Pushing this sleeve back with the fingers frees the bit of an electric screwdriver; let go, it locks the bit again. It slides on a 6.35 mm spindle, whose front face is the datum. Two 1.5 mm balls sit in cross holes 3.3 mm behind it. The bit is locked while they are held within 6.4 mm over their outsides, and free once they can spread to 7.0 mm. A snap ring of 0.6 mm wire, 6.95 mm across, is centred 1.14 mm behind the datum and is the forward stop. A washer at 18.8 mm is the rear stop and carries the return spring: 8.1 mm outside, 13.5 mm free length, 0.76 N/mm. An adjusting ring with an 11 mm hole surrounds the sleeve. Travel should be 2 to 4 mm and the force below 10 N. The yearly number is 4,000; hands and bits touch it all day.

Three inside diameters do the work. The 6.4 mm bore slides on the spindle and holds the balls in. The mouth, 7.2 mm wide and 1.2 mm deep, lets them spread when it is over them. A 30° ramp joins the two: it drives the balls back in on release and rests on the snap ring as the forward stop.

At 16 mm long, the sleeve can go back 3 mm to the washer. The balls then lie 0.5 mm inside the mouth. At rest they are 1.6 mm behind the ramp, safely locked.

The spring sits in an 8.6 mm pocket, 7 mm deep. It is 10 mm long at rest and 7 mm pushed back, so the force rises from 2.7 to 4.9 N. An outside of 10.5 mm clears the adjusting ring and leaves 0.95 mm of wall round the spring.

Balls would dent a soft bore. The sleeve is turned from 16MnCr5, case-hardened 0.2 mm deep, ground in the bore and nickel-plated against sweat.

The model, in FreeCAD:

```python
"""Bit sleeve. Its front face is at z = 0 and z runs to the rear; at rest this face is 0.2 mm ahead of the spindle's, the datum."""

from math import radians, tan
import FreeCAD as App
import Part
from FreeCAD import Vector

EDGE = 0.3
SLEEVE_D = 10.5
SLEEVE_L = 16
SLEEVE_BORE = 6.4
SLEEVE_MOUTH = 7.2
SLEEVE_MOUTH_L = 1.2
SLEEVE_POCKET = 8.6
SLEEVE_POCKET_L = 7
RAMP = 30
RAMP_L = (SLEEVE_MOUTH - SLEEVE_BORE) / 2 / tan(radians(RAMP))

profile = [
    (SLEEVE_MOUTH / 2, 0),
    (SLEEVE_MOUTH / 2, SLEEVE_MOUTH_L),
    (SLEEVE_BORE / 2, SLEEVE_MOUTH_L + RAMP_L),
    (SLEEVE_BORE / 2, SLEEVE_L - SLEEVE_POCKET_L),
    (SLEEVE_POCKET / 2, SLEEVE_L - SLEEVE_POCKET_L),
    (SLEEVE_POCKET / 2, SLEEVE_L),
    (SLEEVE_D / 2, SLEEVE_L),
    (SLEEVE_D / 2, EDGE),
    (SLEEVE_D / 2 - EDGE, 0),
]
points = [Vector(r, 0, z) for r, z in profile]
section = Part.Face(Part.makePolygon(points + points[:1]))

result = section.revolve(Vector(0, 0, 0), Vector(0, 0, 1), 360)
Part.show(result)
```
